Gripper fingers wear and get bent at their ends, so the end that touches the work is a separate piece that a fitter can change.

- It sits on the flat inner face of a finger, 9.5 mm wide and 6 mm thick. Measured back from the finger's end, that face is 21 mm long, with a 2 mm round at the end, and M3 x 12 screws come through it at 5 and 14 mm.
- It must reach at least 15 mm past the finger's end, to pinch things that lie flat on the ground.
- A 2 mm rubber pad is glued on its gripping side, and should be at least 20 mm wide.
- Grip force is up to 310 N if one finger touches first, in the worst case at the very tip.
- Mud, gravel and rain.
- 80 a year.

A plain block does this, 22 mm wide, 38 long and 7 thick, with its corners rounded to 2 mm. It covers the finger's 21 mm of face and reaches 17 mm past its end.

With 310 N at the very tip, the block bends over the finger's rounded end: 310 x 19 = 5,900 N mm on 22 x 7 mm is 33 MPa. In 7075-T6 that leaves plenty for a knock on a stone. The rear screw then pulls with about 460 N, which M3 holds easily.

The thickness comes from the screws: a 12 mm screw leaves 6 mm of thread after the finger, two diameters. The two M3 threads go right through, so they can be tapped and cleaned easily, and the glued pad covers them.

It is milled, tumbled to take off the burrs and anodised against the wet. A bent tip is changed with one hex key.

The model, in build123d:

```python
"""Finger tip, as it sits on the open gripper: x runs outward from the middle between the fingers, and z along the finger, whose end lies at z = 136."""

from build123d import *

OPENING, PAD, TIP_T, TIP_Z, TIP_SCREW_Z = 85, (22, 38, 2), 7, 115, (122, 131)


def holes(places, d, depth):
    """Holes that go depth deep from each place, along its -z."""
    with Locations(*places):
        Cylinder(d / 2, depth, align=(Align.CENTER, Align.CENTER, Align.MAX), mode=Mode.SUBTRACT)


def slab(plane, outline, thickness, radius=0, mode=Mode.ADD):
    """Extrudes a polygon from a plane."""
    with BuildSketch(plane, mode=Mode.PRIVATE) as sketch:
        with BuildLine():
            Polyline(outline, close=True)
        make_face()
        if radius:
            fillet(sketch.vertices(), radius)
    extrude(sketch.sketch, amount=thickness, dir=plane.z_dir, mode=mode)


def block(plane, length, width, thickness, radius=0, mode=Mode.ADD):
    slab(plane, [(-length / 2, -width / 2), (length / 2, -width / 2), (length / 2, width / 2), (-length / 2, width / 2)], thickness, radius, mode)


FINGER_X = OPENING / 2 + PAD[2] + TIP_T  # the face that the tip is screwed to


def tip_screws(x):
    return [Pos(x, 0, z) * Rot(Y=90) for z in TIP_SCREW_Z]


def pad_plane(x):
    return Plane((x, 0, TIP_Z + PAD[1] / 2), (0, 1, 0), (1, 0, 0))


with BuildPart() as tip:
    block(pad_plane(FINGER_X - TIP_T), *PAD[:2], TIP_T, 2)
    holes(tip_screws(FINGER_X), 3, TIP_T)

result = tip.part
```
